Design the base that carries a pneumatic rotary actuator on a bench plate; 12 are needed a year. Take the datum on the bench, under the swing axis. The actuator's flat underside stands 37.5 mm up and covers x = -78 to 89 and y = ±53.5; a 13 mm end plate, 49 mm high, sits on its -x end and should be covered. The actuator has M6 threads, 14 mm deep, at (±60, ±9) and 6 mm dowels standing 8 mm out at (±72, 0). M6 screws come up through the bench at (-88, ±40) and (72, ±40). A tool pressing down 156 mm from the axis tips the actuator with up to 216 N. Stay within 125 mm of the axis and under 95 mm high, indoors; above 60 mm, stay also within 107 mm of the axis along x and y, to clear the lowered tools.

Twelve blocks a year of this bulk suit filament printing in PETG; milling would waste most of a large billet.

If the tool presses in front, the actuator tips about its rear edge: 216 N x 210 mm gives about 240 N on the worst M6. Each screw comes from below with its head 15.5 mm up, so it clamps 22 mm of plastic, and a washer spreads the load to about 3 MPa. Tightening adds to that: at 1 N m beyond the thread's own drag a screw pulls with about 800 N, and the washer then presses with up to 14 MPa, which solid PETG bears. The usual 10 N m for an M6 would crush it, at about 105 MPa. Tighten the screws again after a day, as the plastic creeps, and only then bolt the base to the bench, which covers their heads.

Between the screws a pocket of 98 x 91 mm, 32 mm deep, saves plastic and print time. It leaves a 5.5 mm floor and 8 mm side walls under the actuator's edges.

One dowel gets a round hole and the other a slot along x, both 0.2 mm wide of the pin, so print shrinkage can't jam them. The bench screws enter heat-set brass inserts in 8 mm holes. At the -x end a 14.2 mm wall rises to 86.5 mm and covers the end plate with a 0.3 mm gap.

CAD program (CadQuery, mm):

```python
"""Cradle."""

import cadquery as cq

CLEARANCE = {1.6: 1.8, 2.5: 2.9, 4: 4.5, 5: 5.5, 6: 6.6, 8: 9}
INSERTS, INSERT_ROOM = {4: (5.6, 8), 6: (8, 12.7)}, 1  # heat-set inserts: hole and length
DOWEL, DOWEL_DEPTH, DOWEL_PLAY, DOWEL_SLOT = (6, 16), 8, 0.2, 1.5  # dowels from metal into a print
BODY_X0, BODY_X1, BODY_W, BODY_H = -78, 89, 107, 49
BODY_SCREWS = [(x, y) for x in (-60, 60) for y in (-9, 9)]  # M6
BODY_DOWELS = [(-72, 0), (72, 0)]
END_T = 13
CRADLE_X0, CRADLE_H, CRADLE_R, CRADLE_EDGE, CRADLE_PLAY = -105.5, 37.5, 11, 2.5, 0.3
CRADLE_SEAT_Z, CRADLE_COUNTERBORE, CRADLE_POCKET = 15.5, 13.5, (98, 91, 32)
BENCH_INSERTS = [(x, y) for x in (-88, 72) for y in (-40, 40)]  # M6

DOWEL_ROOM = DOWEL[1] - DOWEL_DEPTH + 1


def dowel_seats(places, z):
    """In a print: a hole that locates it, and a slot along x that only clocks it."""
    d = DOWEL[0] + DOWEL_PLAY
    top = cq.Workplane("XY", origin=(0, 0, z))
    hole = top.pushPoints(places[:1]).circle(d / 2).extrude(-DOWEL_ROOM)
    slot = top.pushPoints(places[1:]).slot2D(DOWEL_SLOT + d, d).extrude(-DOWEL_ROOM)
    return hole.union(slot)


wall_x = BODY_X0 - END_T - CRADLE_PLAY

part = (
    cq.Workplane("XY")
    .box(BODY_X1 - CRADLE_X0, BODY_W, CRADLE_H + BODY_H, centered=(False, True, False))
    .translate((CRADLE_X0, 0, 0))
    .edges("|Z and <X")
    .fillet(CRADLE_R)
    .faces(">Z")
    .edges("not >X")
    .fillet(CRADLE_EDGE)
)

body_room = (
    cq.Workplane("XY")
    .box(BODY_X1 - wall_x, BODY_W, BODY_H, centered=(False, True, False))
    .translate((wall_x, 0, CRADLE_H))
)
pocket = (
    cq.Workplane("XY")
    .box(*CRADLE_POCKET, centered=(True, True, False))
    .edges("|Z")
    .fillet(CRADLE_R)
    .translate((0, 0, CRADLE_H - CRADLE_POCKET[2]))
)
part = part.cut(body_room).cut(pocket).cut(dowel_seats(BODY_DOWELS, CRADLE_H))

result = (
    part.faces("<Z")
    .workplane(origin=(0, 0, 0))
    .pushPoints(BODY_SCREWS)
    .cboreHole(CLEARANCE[6], CRADLE_COUNTERBORE, CRADLE_SEAT_Z, CRADLE_H)
    .faces("<Z")
    .workplane(origin=(0, 0, 0))
    .pushPoints(BENCH_INSERTS)
    .hole(INSERTS[6][0], INSERTS[6][1] + INSERT_ROOM)
)
```
